- Hangs a 250 g laser scanner head down in front of a rover's masts.
- Datum: x from the centreline, y from the masts' front faces (ahead is negative), z from the ground.
- Seats: two spacers, 20 mm wide, at x ±52, faces at y -24, with M5 at z 171 and 239.
- Scanner: 60 x 60 mm, axis at y -78, base uppermost at z 241. Its M3 holes, 2.8 mm deep, are at x ±25.5, y -84; M3x6 screws are to be used.
- A plug block, 38 x 18 mm, rises from the base at y -59.
- The window, z 155 to 196, must see ahead and to both sides.
- A guard below the scanner is held by two M4 screws at x ±26, z 159, on a face at y -47. It may be knocked down with 50 N at y -109.
- Outdoors. One a year.

The scanner hangs by its base, so it needs a roof, a pillar behind it and a plate across both masts. Printed in PETG, all three are one piece.

The plate is 124 x 90 x 6 mm and takes four M5 screws. A knock on the guard gives 50 N x 85 mm = 4.3 N m, about 62 N on a pair of screws 68 mm apart. The pillar is 62 mm wide and stays behind the scanner. Two holes in its front face take M4 inserts.

The roof is 4 mm thick, with an opening for the plug block. Counterbores leave 3.4 mm under the M3 heads, so a 6 mm screw enters 2.6 mm and can't bottom. At the opening, 3 g on the scanner gives about 2.3 MPa. It is printed on its back, so this bend crosses the layers, which is acceptable at that stress. Two side visors stand 6 mm above the window.

The part in FreeCAD (millimetres):

```python
"""Lidar carrier."""

import FreeCAD as App
import Part
from FreeCAD import Vector

CLEAR = {2.2: 2.6, 2.9: 3.2, 3: 3.4, 4: 4.5, 5: 5.5}  # clearance holes
INSERT_L = {3: 4, 4: 6, 6: 8}  # heat-set inserts, in holes of d + 1
BAR = 20
HALF = BAR / 2
POST_X = 52
LIDAR_Y = -78
LIDAR_TOP = 241
LIDAR_HOLES = [(-25.5, -6), (25.5, -6)]
LIDAR_STACK = 3.4
LIDAR_BOLT_Z, LIDAR_PLATE_Z, LIDAR_SPACER, LIDAR_PLATE_T = (171, 239), (160, 250), 24, 6
ROOF_X, ROOF_Y, ROOF_T, PILLAR_X, PILLAR_Y = 37, -116, 4, 31, -47
GUARD_Z = 145
GUARD_BOLTS = [(-26, 159), (26, 159)]
VISOR_Z, VISOR = 202, [(30.5, -96), (68, -66), (50, -30), (30.5, -30)]


def block(x, y, z):
    """A box between two values on each axis."""
    return Part.makeBox(x[1] - x[0], y[1] - y[0], z[1] - z[0], Vector(x[0], y[0], z[0]))


def rod(d, start, end):
    """A cylinder from one point to another."""
    way = Vector(*end) - Vector(*start)
    return Part.makeCylinder(d / 2, way.Length, Vector(*start), way)


def both(size):
    return -size, size


def shifted(points, by):
    return [(x + by[0], y + by[1]) for x, y in points]


back, face, roof = -LIDAR_SPACER, -LIDAR_SPACER - LIDAR_PLATE_T, (LIDAR_TOP, LIDAR_TOP + ROOF_T)

plate = block(both(POST_X + HALF), (face, back), LIDAR_PLATE_Z)
plate = plate.makeFillet(3, [e for e in plate.Edges if abs(e.Length - LIDAR_PLATE_T) < 1e-6])

pillar = block(both(PILLAR_X), (PILLAR_Y, back), (GUARD_Z, LIDAR_TOP))

top = block(both(ROOF_X), (ROOF_Y, back), roof)
top = top.makeFillet(3, [e for e in top.Edges
                         if abs(e.Length - ROOF_T) < 1e-6 and e.CenterOfMass.y < ROOF_Y + 1])

points = [Vector(x, y, VISOR_Z) for x, y in VISOR]
visor = Part.Face(Part.makePolygon(points + points[:1])).extrude(Vector(0, 0, 3))
other_visor = visor.mirror(Vector(0, 0, 0), Vector(1, 0, 0))

carrier = plate.multiFuse([pillar, top, visor, other_visor]).removeSplitter()

cuts = [
    block(both(PILLAR_X - 14), (PILLAR_Y, face), (GUARD_Z + 30, LIDAR_TOP - 8)),
    block(both(19.5), (LIDAR_Y + 9.5, LIDAR_Y + 28.5), roof),
]
for x, y in shifted(LIDAR_HOLES, (0, LIDAR_Y)):
    cuts.append(rod(CLEAR[3], (x, y, roof[0]), (x, y, roof[1])))
    cuts.append(rod(6.5, (x, y, roof[0] + LIDAR_STACK), (x, y, roof[1])))
for x in both(POST_X):
    for z in LIDAR_BOLT_Z:
        cuts.append(rod(CLEAR[5], (x, face, z), (x, back, z)))
for x, z in GUARD_BOLTS:
    cuts.append(rod(5, (x, PILLAR_Y, z), (x, PILLAR_Y + INSERT_L[4] + 3, z)))

for tool in cuts:
    carrier = carrier.cut(tool)

result = carrier.removeSplitter()
Part.show(result)
```
